I need the plate that joins a swing bearing's housing to the top of a floor column. Take the swing axis as the center and the column's top face as z = 0. The column offers four tapped M20 holes at ±145 mm in x and y, and a 150.4 mm pilot bore on the axis. The housing is a steel tube of 160 mm with a 150 mm spigot, 28 mm long, at its foot. The spigot must pass through your plate and stand at least 3 mm proud below it, to enter the pilot bore. The housing has to stand square to the column's face.

The arm above puts 5.5 kN m of tipping moment on the joint, in any direction, and about 3 kN of weight. The hub is unbolted and changed as a unit. It works indoors. We need 20 a year.

The plate carries a moment from a 160 mm tube out to four bolts, and it must be flat after the tube is fixed to it. I weld the tube in, so the plate is S235, laser cut from 25 mm stock. Its underside is then faced by 2 mm, square to the spigot, and the bolt holes are drilled last.

That leaves 23 mm, and the spigot stands 5 mm proud. Tipping across the flats pulls two bolts with 5.5 / (2 × 0.323) = 8.5 kN each. They act 65 mm outside the tube, on a section 356 mm wide, which makes about 35 MPa. Tipping across the corners is harder on the plate: if the far bolt holds alone, it is pulled with 5.5 / 0.448 = 12.3 kN. It acts 125 mm outside the tube, on a section 343 mm wide, which makes about 51 MPa. S235 of this thickness yields at 225 MPa.

The outline is a 356 mm square with 20 mm corners, so each hole has 33 mm from its center to the edge. The bolt holes are 22 mm, which lets the spigot and not the bolts center the hub. The middle hole is 150.4 mm, an easy fit for welding.

The model, in CadQuery:

```python
"""Hub plate."""

import cadquery as cq

PLAY = 0.4  # round a spigot in a cut hole
FACING = 2  # milled off the underside after welding, square to the spigot
CLEAR = {4: 4.5, 5: 5.5, 6: 6.6, 8: 9, 10: 11, 12: 13.5, 16: 17.5, 20: 22}
CROWN, CROWN_T, CROWN_R, CROWN_BOLT_AT = 356, 25 - FACING, 20, 145
SWING_HUB_SPIGOT = 150


def corners(at):
    return [(x, y) for x in (-at, at) for y in (-at, at)]


def crown_plate(hole):
    return (
        cq.Workplane("XY")
        .rect(CROWN, CROWN)
        .extrude(CROWN_T)
        .edges("|Z")
        .fillet(CROWN_R)
        .faces(">Z")
        .workplane(origin=(0, 0, CROWN_T))
        .hole(SWING_HUB_SPIGOT + PLAY)
        .pushPoints(corners(CROWN_BOLT_AT))
        .hole(hole)
    )


def make_hub_plate():
    return crown_plate(CLEAR[20])


result = make_hub_plate()
```
